- Floor of a tilting camera cradle; it also carries the tilt sensor.
- Datum: x along the tilt axis, y rearward, origin in the middle between the side frames.
- Camera: base 59 × 21, centred on x = -22, up to 85 g.
- Frames: inner faces at y = ±13.5, from x = -33.7 to 25.8, drawn together by 27 mm standoffs. Slots 2.1 high: 5.6 wide at x = -26.5 and 8.6 wide at x = 10.7.
- A cross plate stands from x = 21.
- A strap 20 wide and 1 thick passes underneath, centred on x = -8.8, and rises outside both edges. In front it is doubled and sewn.
- Sensor: 17 × 18 board, stuck underneath at x = -31.5, square to the camera.
- Four Ø0.8 sensor wires run toward +x and must not pull on the board.
- 5 g landings; 2,000 a year.

The sensor must see exactly what the camera does, so both sit on one flat plate. It is 2 mm phenolic laminate, routed.

Beyond the frames the shelf goes on as a tongue, 22 mm wide, to x = -55.5. It supports the camera's full width. The sensor board has a flat seat underneath, where the tongue begins.

Between the frames it is 27.08 mm wide, 0.08 over the standoffs, so that its shoulders seat when the frames are screwed together. Four tabs are bonded into the slots. The pair at x = -26.5 reaches 1.2 mm in, the other pair the full 2 mm.

Notches 21 mm long let the strap rise past both edges. The front one is cut in to 9 mm from the middle and the rear one to 11, because the strap is double in front.

Two Ø3 holes at x = 11 take a tie for the sensor wires. A slot of 30 × 5.5 mm runs along the middle.

CAD program (build123d, mm):

```python
"""Camera shelf."""

from build123d import *

PLATE = 2
NIP = 0.08  # a cross plate is this much wider than the standoffs beside it, so that they seat its shoulders while the epoxy sets
TAB_CORNER = 0.4
RELIEF, RELIEF_INSET = 0.9, 0.25  # drilled into square inside corners, so that tabs seat
TIE_SPAN = 7.4
TIE_HOLE = 3
SHELF_TIE = (11, 7.5)
CRADLE_GAP = 27
FOOT_END = -33.7
SHELF_FROM = -55.5
SHELF_TO = 17.8
SHELF_WIDTH = 22
SHELF_TABS = [(-26.5, 5.5, 1.2), (10.7, 8.5, PLATE)]  # middle, width, length
SHELF_SLOT_AT, SHELF_SLOT_LENGTH, SHELF_SLOT = -6, 30, 5.5
SHELF_THROAT = 9
STRAP_AT = -8.8
STRAP_SLOT = 21


def profile(corners):
    """A face through corners (x, y, radius)."""
    with BuildSketch() as face:
        with BuildLine():
            FilletPolyline([c[:2] for c in corners], radius=[c[2] for c in corners], close=True)
        make_face()
    return face.sketch


def square_corners(sketch):
    """The sharp inside corners of a sketch, each moved to where its relief is drilled."""
    face, found = sketch.face(), []
    lines = face.edges().filter_by(GeomType.LINE)
    for vertex in face.vertices():
        at = Vector(vertex)
        ways = [(e @ 0.5 - at).normalized() for e in lines if min((e @ 0 - at).length, (e @ 1 - at).length) < 1e-5]
        if len(ways) == 2 and abs(ways[0].dot(ways[1])) < 1e-3 and not face.is_inside(at + (ways[0] + ways[1]) * 0.05):
            found.append(at + (ways[0] + ways[1]) * RELIEF_INSET)
    return found


half, notch_from, notch_to = (CRADLE_GAP + NIP) / 2, STRAP_AT - STRAP_SLOT / 2, STRAP_AT + STRAP_SLOT / 2
front, back = ([(SHELF_FROM, SHELF_WIDTH / 2, 2.5), (FOOT_END + 1, SHELF_WIDTH / 2, 1), (FOOT_END + 1, half, 0.5), (notch_from, half, 0.5),
                (notch_from, throat, 1), (notch_to, throat, 1), (notch_to, half, 0.5), (SHELF_TO, half, 0.5)] for throat in (SHELF_THROAT, SHELF_WIDTH / 2))
outline = profile([(x, -y, r) for x, y, r in front] + back[::-1])
with BuildPart() as shelf:
    with BuildSketch() as sketch:
        add(outline)
        for middle, width, length in SHELF_TABS:
            with Locations((middle, 0)):
                RectangleRounded(width, CRADLE_GAP + 2 * length, TAB_CORNER)
        with Locations((SHELF_SLOT_AT, 0)):
            SlotOverall(SHELF_SLOT_LENGTH, SHELF_SLOT, mode=Mode.SUBTRACT)
    extrude(amount=PLATE)
    with Locations(square_corners(sketch.sketch)):
        Hole(RELIEF / 2)
    with Locations(SHELF_TIE), GridLocations(0, TIE_SPAN, 1, 2):
        Hole(TIE_HOLE / 2)

result = shelf.part
```
